Five small feedthroughs bolt to the base of a vacuum manipulator. Each port has a tube whose head carries the knife edge; your part surrounds that head and takes the feedthrough's screws.

Heights are from the top face of the base, a 304L disc on which the part sits. The tube is 17.95 mm outside. Its head is 21.35 mm across, with its underside at 4 mm. The port's face lies at 7.5 mm. The feedthrough is a CF16 flange: 33.8 mm across, six M4 screws on 27 mm, and a copper gasket that needs a 21.4 mm wall round it.

The screws must press the gasket onto the knife edge through the head's underside. Neighbouring ports stand 34.0 mm apart, centre to centre, so nothing may be wider than that. The part is baked at 200 °C with the unit. We use 500 a year.

The tube's head already seals, so this ring has to pull on it, hold threads and wall in the gasket. I turn it from 304L bar, the steel of the base to which it is tacked.

A 21.4 mm recess, 3.5 mm deep, takes the head with 0.05 mm of play and runs on up as the gasket's wall. Below it the bore narrows to 18.1 mm. That leaves a ledge 1.65 mm wide and 4 mm thick, which lifts the head when the screws are tightened. Face, recess and bore are cut in one chucking, because the ledge's depth sets how far the knife edge lies under the face.

The rim is the standard 33.8 mm, so neighbours 34.0 mm apart clear each other by 0.2 mm. The six M4 threads go right through and use the full 7.5 mm, nearly two diameters. They lie outside the gasket, in air, so they trap no gas. Two tacks to the base keep the ring from turning.

CAD program (build123d, mm):

```python
"""Mini flange. Its recess seats the neck's head and confines the gasket."""

from math import cos, radians, sin
from build123d import *

EDGE = 0.5
MINI_D = 33.8
MINI_T = 7.5
MINI_RECESS = 21.4
MINI_BOLT_CIRCLE = 27
MINI_BOLT_ANGLES = range(30, 360, 60)
NECK_D, NECK_HEAD_DEPTH, WELD_PLAY = 18, 3.5, 0.05


def on_circle(d, angles, z=0, y=0):
    """Places at these angles on a circle of diameter d about (0, y)."""
    return [(d / 2 * cos(radians(a)), y + d / 2 * sin(radians(a)), z) for a in angles]


UP = (0, 0, 1)
DOWN = (0, 0, -1)
ON_BASE = (Align.CENTER, Align.CENTER, Align.MIN)


def profile(*points):
    """A closed outline in the XZ plane; for a turned piece the points are (radius, z)."""
    with BuildSketch(Plane.XZ, mode=Mode.PRIVATE) as outline:
        with BuildLine():
            Polyline(*points, close=True)
        make_face()
    return outline.sketch


def ring(outer, bore, z0, z1, mode=Mode.ADD):
    revolve(profile((bore / 2, z0), (outer / 2, z0), (outer / 2, z1), (bore / 2, z1)), Axis.Z, mode=mode)


def drill(places, way, d, depth):
    with Locations(*[Plane(p, z_dir=way) for p in places]):
        Cylinder(d / 2, depth, align=ON_BASE, mode=Mode.SUBTRACT)


def rims(part, d):
    """The circular edges of that diameter."""
    return part.edges().filter_by(GeomType.CIRCLE).filter_by(lambda edge: abs(2 * edge.radius - d) < 1e-3).sort_by(Axis.Z)


with BuildPart() as flange:
    ring(MINI_D, NECK_D + 2 * WELD_PLAY, 0, MINI_T)
    chamfer(rims(flange, MINI_D), EDGE)
    drill([(0, 0, MINI_T)], DOWN, MINI_RECESS, NECK_HEAD_DEPTH)
    drill(on_circle(MINI_BOLT_CIRCLE, MINI_BOLT_ANGLES), UP, 4, MINI_T)  # M4 through

result = flange.part
```
